Please design the pinion that takes a servomotor's torque into the first gear stage of a robot's main joint. All distances are from the motor's mounting face.

The shaft is 18.03 mm in diameter from a 20 mm shoulder at 7 mm to its end at 33 mm. It carries a 6 x 6 x 22 key, and an M6 thread in its end for a screw with a 22 mm washer. The mating gear has 78 teeth of module 2 at 20°, lies between 18 and 32 mm, and has its axis 96 mm from the motor's. The pinion turns in a greased chamber of 48 mm bore.

Peak torque is 23 Nm, in both directions, at up to 4,000 rpm. The joint must not gain play over the years. We need 450 a year.

A centre distance of 96 mm at module 2 leaves 2 × 96 / 2 - 78 = 18 teeth. The tip diameter is 40 mm, which clears the chamber by 4 mm all round. The teeth are 16 mm wide, 1 mm past the gear at each side, so a small axial error costs no contact.

At 23 Nm the tooth force is 23 / 0.018 = 1.28 kN, or about 150 MPa at the tooth's root over the gear's 14 mm. Case-hardened 16MnCr5 bears that and resists wear. The blank is turned, broached, hobbed, hardened and ground.

A 10 mm hub reaches back to the shaft's shoulder. At 29 mm it is thinner than the 31 mm root circle, so the hob runs out freely. The 18 mm bore grips the shaft with 0.03 mm of interference over all 26 mm. That gives about 108 MPa and, at a friction of 0.12, some 170 Nm before the keyway's loss. The press fit therefore drives without play and the key is a reserve. The keyway leaves 2.3 mm of wall at its corners in the hub.

CAD program (CadQuery, mm):

```python
"""Motor pinion. z = 0 is its toothed end, flush with the shaft's end 33 mm from the motor's mounting face; z runs back toward the motor."""

import math
import cadquery as cq

LEAD_IN = 0.5
GEAR_PLAY = 0.02
MAIN_MODULE = 2
PINION_TEETH = 18
PINION_W = 16
PINION_HUB = (29, 10)
NOSE_D = 18
NOSE_KEY_W = 6


def polar(r, angle):
    return r * math.cos(math.radians(angle)), r * math.sin(math.radians(angle))


def tooth_half_angle(module, teeth, r, play):
    """Half of an involute tooth's angular width at radius r, in radians."""
    base, involute = module * teeth / 2 * math.cos(math.radians(20)), lambda a: math.tan(a) - a
    return (math.pi / 2 - play / module) / teeth + involute(math.radians(20)) - involute(math.acos(min(base / r, 1)))


def spur_outline(module, teeth):
    pitch = module * teeth / 2
    root, tip = pitch - 1.25 * module, pitch + module
    low = max(pitch * math.cos(math.radians(20)), root)

    def at(r, side, n):
        return polar(r, 360 * n / teeth + side * math.degrees(tooth_half_angle(module, teeth, r, GEAR_PLAY * module)))

    gear = cq.Workplane("XY").moveTo(*at(root, -1, 0))
    for k in range(teeth):
        if low > root:
            gear = gear.lineTo(*at(low, -1, k))
        gear = (
            gear.threePointArc(at((low + tip) / 2, -1, k), at(tip, -1, k))
            .threePointArc(at(tip, 0, k), at(tip, 1, k))
            .threePointArc(at((low + tip) / 2, 1, k), at(low, 1, k))
        )
        if low > root:
            gear = gear.lineTo(*at(root, 1, k))
        gear = gear.threePointArc(at(root, 0, k + 0.5), at(root, -1, k + 1))
    return gear.close()


def key_depths(width):
    """Keyway depths in shaft and hub, DIN 6885."""
    return {2: (1.2, 1), 4: (2.5, 1.8), 5: (3, 2.3), 6: (3.5, 2.8)}[width]


def hub_keyway(bore_d, width, z0, z1):
    reach = bore_d / 2 + key_depths(width)[1]
    return cq.Workplane("XY", origin=(0, 0, z0)).box(reach, width, z1 - z0, centered=(False, True, False))


def motor_pinion():
    """It is pressed on over its whole length; the key is a reserve."""
    hub_d, hub_l = PINION_HUB
    hub = cq.Workplane("XY").circle(hub_d / 2).extrude(PINION_W + hub_l).faces(">Z").edges().chamfer(LEAD_IN)
    bore = cq.Workplane("XY").circle(NOSE_D / 2).extrude(PINION_W + hub_l)
    return (
        spur_outline(MAIN_MODULE, PINION_TEETH)
        .extrude(PINION_W)
        .union(hub)
        .cut(bore)
        .edges(cq.selectors.NearestToPointSelector((0, 0, 0)))
        .chamfer(LEAD_IN)
        .faces(">Z")
        .edges(cq.selectors.RadiusNthSelector(0))
        .chamfer(0.3)
        .cut(hub_keyway(NOSE_D, NOSE_KEY_W, -1, PINION_W + hub_l + 1))
    )


result = motor_pinion()
```
